Design one coil of the linear motors that drive a lithography mask to and fro in vacuum. Each of two motors has three such coils in a row on the side of a moving carriage, facing a fixed magnet track.

- Carriage side and magnet face: flat, upright, 22 mm apart; they must pass without contact
- Magnets: 156 mm high, level with the coil's middle, poles alternating every 94.5 mm along the travel
- Coil pitch along the travel: 126 mm, so three coils span four poles
- Leads: through a 12 mm hole in the carriage, 60 mm straight above the coil's middle
- Force: the two motors together give 5 kN continuously and 12 kN at peak, with three-phase sine currents
- Travel ±300 mm at up to 5 m/s
- Cooling: only through the carriage, which carries water
- Little outgassing
- 120 coils a year

A flat ring of copper suits a narrow gap between two flat faces. It is wound from enamelled strip and impregnated, which binds the turns and fills the gaps between them, so heat can reach the carriage.

- **Thickness:** 20.5 mm of the 22 mm, leaving a 1.5 mm running gap.
- **Length along the travel:** 124 mm, so neighbours at 126 mm pitch stand 2 mm apart.
- **Legs:** 28 mm wide, with their middles 124 - 28 = 96 mm apart. That is nearly the 94.5 mm pole pitch, so the two upright legs lie over opposite poles and their forces add.
- **Height:** 156 mm, as high as the magnets. The upper leg covers the lead hole.
- **Corners:** radius 32 mm outside and 4 mm inside, which keeps the winding 28 mm wide all round.

With sine currents one coil peaks at 6 kN / 1.5 = 4 kN. Over about 11,600 mm² of contact with the carriage that is 0.34 MPa in shear, which an adhesive can carry. The same face takes the heat away.

The part in build123d (millimetres):

```python
"""Mask coil."""

from build123d import *

CUT = Mode.SUBTRACT
MASK_COIL = (124, 156, 20.5)


def pad(wide, high, z0, z1, corner=0, at=((0, 0),), on=Location(), mode=Mode.ADD):
    """Rectangles at points of a plane, extruded from z0 to z1."""
    with BuildSketch(Plane(on * Pos(0, 0, z0))) as outline:
        with Locations(*at):
            RectangleRounded(wide, high, corner) if corner else Rectangle(wide, high)
    extrude(outline.sketch, z1 - z0, dir=Plane(on).z_dir, mode=mode)


def pocket(*sizes, **where):
    pad(*sizes, **where, mode=CUT)


with BuildPart() as part:
    pad(*MASK_COIL[:2], 0, MASK_COIL[2], 32)
    pocket(MASK_COIL[0] - 56, MASK_COIL[1] - 56, 0, MASK_COIL[2], 4)

result = part.part
```
